This shaft takes the last axis's drive round a corner in a robot's wrist, from a mitre gear to a belt pulley. Measured from the gears' apex, the 6 mm bore gear occupies 8 to 21 mm, with a 2 × 2 × 6 mm key at 15 mm; an M4 set screw in its hub, at 16.5 mm and a quarter turn from the key, bears on the shaft and holds the gear endwise. Ball bearings of 6 × 15 × 5 mm sit at 21 to 26 and 72.5 to 77.5 mm in a housing with an 11 mm bore between them, and a lip seal for an 8 mm shaft runs at 27 to 30 mm. The 6 mm bore pulley fills 77.5 to 87.7 mm, with a like key at 83 mm, and is clamped by a 2 mm flange and a 3 mm M6 × 0.75 nut. Peak torque is 0.96 N m, at up to 5,000 rpm in both directions, with grease at the gear end; 1,500 are needed a year.

Everything is threaded on from the two ends, so the shaft is thickest in the middle: 8 mm between the bearings and 6 mm outside them. The 8 mm part gives the inner rings their shoulders and the seal its running surface, and clears the housing by 1.5 mm. Each bearing is pressed on from its own end.

The bearing journals are a full 6 mm. Beside them the shaft is 0.02 mm thinner, so gear and pulley slide on without a press. It runs from 8 to 93.5 mm, which covers the gear's bore and leaves 0.8 mm beyond the nut.

Two keyseats, 2 mm wide and 1.2 mm deep, are milled after turning. Taking the shaft there as only 4.8 mm thick, 0.96 N m gives 16 × 960 / (π × 4.8³) = 44 MPa in shear. The gear overhangs its bearing, so it bends the shaft too. Its teeth bear at a mean radius of 8.5 mm, 8.5 mm from the apex, with 960 / 8.5 = 113 N; at the keyseat's end, 9.5 mm further on, that gives 32 × 113 × 9.5 / (π × 4.8³) = 99 MPa. Together they make √(99² + 3 × 44²) = 125 MPa at peak torque. C45 bar yields at about 340 MPa. The bending reverses at every turn, though, so the keyseat must also withstand fatigue. On the full 6 mm, bending is 51 MPa and torsion 23 MPa; the keyseat's sharp corners raise them about 2.1 and 3 times, to 107 and 69 MPa, which make √(107² + 3 × 69²) = 160 MPa. Machined C45 bar, with a tensile strength of 620 MPa, endures about 0.4 × 620 = 250 MPa, and so carries the load without hardening.

The seal's track does need hardening. At 5,000 rpm the lip rubs at 2.1 m/s, and would wear a groove in soft bar and let the grease out. Before the shaft is made, its drawing must call for the 8 mm part to be induction-hardened to at least 45 HRC from 26 to 31 mm, and plunge-ground there to Ra 0.2 to 0.8 µm.

CAD program (FreeCAD, mm):

```python
"""Upright spindle."""

import FreeCAD as App
import Part
from FreeCAD import Vector

LEAD_IN = 0.5
HUB_PLAY = 0.02  # taken off a shaft that slides into its hub


def half_section(profile):
    """The face that is revolved about z: corners (radius, z)."""
    points = [Vector(radius, 0, z) for radius, z in profile]
    return Part.Face(Part.makePolygon(points + points[:1]))


KEYS = {6: (2, 0.8), 8: (3, 1.2), 14: (5, 2), 16: (5, 2), 22: (6, 2.5), 25: (3, 1.2)}  # by shaft diameter: the key's width, and its height over the shaft; at 6 mm it is the 2 x 2 key of DIN 6885
KEY_LENGTH = 6  # on the 6 mm spindles
TWIST_BELT_Z = -84
SPINDLE = 6
MITRE_DISTANCE = 20


def shaft_key(shaft, start, stop):
    """A round-ended key on the +x side of a shaft along z."""
    width, height = KEYS[shaft]
    x, r = shaft / 2 + height, width / 2
    low, high = start + r, stop - r
    outline = Part.Wire([
        Part.LineSegment(Vector(x, r, low), Vector(x, r, high)).toShape(),
        Part.Arc(Vector(x, r, high), Vector(x, 0, stop), Vector(x, -r, high)).toShape(),
        Part.LineSegment(Vector(x, -r, high), Vector(x, -r, low)).toShape(),
        Part.Arc(Vector(x, -r, low), Vector(x, 0, start), Vector(x, r, low)).toShape(),
    ])
    return Part.Face(outline).extrude(Vector(-min(width, 2.5 * height), 0, 0))


BEARING_696 = (SPINDLE, 15, 5)
NEAR_BEARING = MITRE_DISTANCE + 1
SPINDLE_THREAD = (9.5, 4.2)
UPRIGHT_PULLEY_AT = -TWIST_BELT_Z
UPRIGHT_END = UPRIGHT_PULLEY_AT - 6
MITRE_KEY_AT = 15


def bearing_places(end):
    return NEAR_BEARING, end - 0.5 - BEARING_696[2]


def spindle_profile(end, pulley):
    journal, stub, (near, far) = SPINDLE / 2, (SPINDLE - HUB_PLAY) / 2, bearing_places(end)
    middle = [(journal, near), (journal, near + BEARING_696[2]), (4, near + BEARING_696[2]), (4, far - 0.8), (3.7, far), (journal, far), (journal, far + BEARING_696[2])]
    tip = pulley + SPINDLE_THREAD[0]
    return [(0, 8), (stub - 0.4, 8), (stub, 8.4), (stub, near - 0.5), *middle, (stub, end), (stub, tip - LEAD_IN), (stub - LEAD_IN, tip), (0, tip)]


def spindle_keys(pulley):
    return MITRE_KEY_AT, pulley - 1


end = UPRIGHT_END
pulley = UPRIGHT_PULLEY_AT

part = half_section(spindle_profile(end, pulley)).revolve(Vector(0, 0, 0), Vector(0, 0, 1), 360)
for z in spindle_keys(pulley):
    part = part.cut(shaft_key(SPINDLE, z - KEY_LENGTH / 2, z + KEY_LENGTH / 2))

result = part
Part.show(result)
```
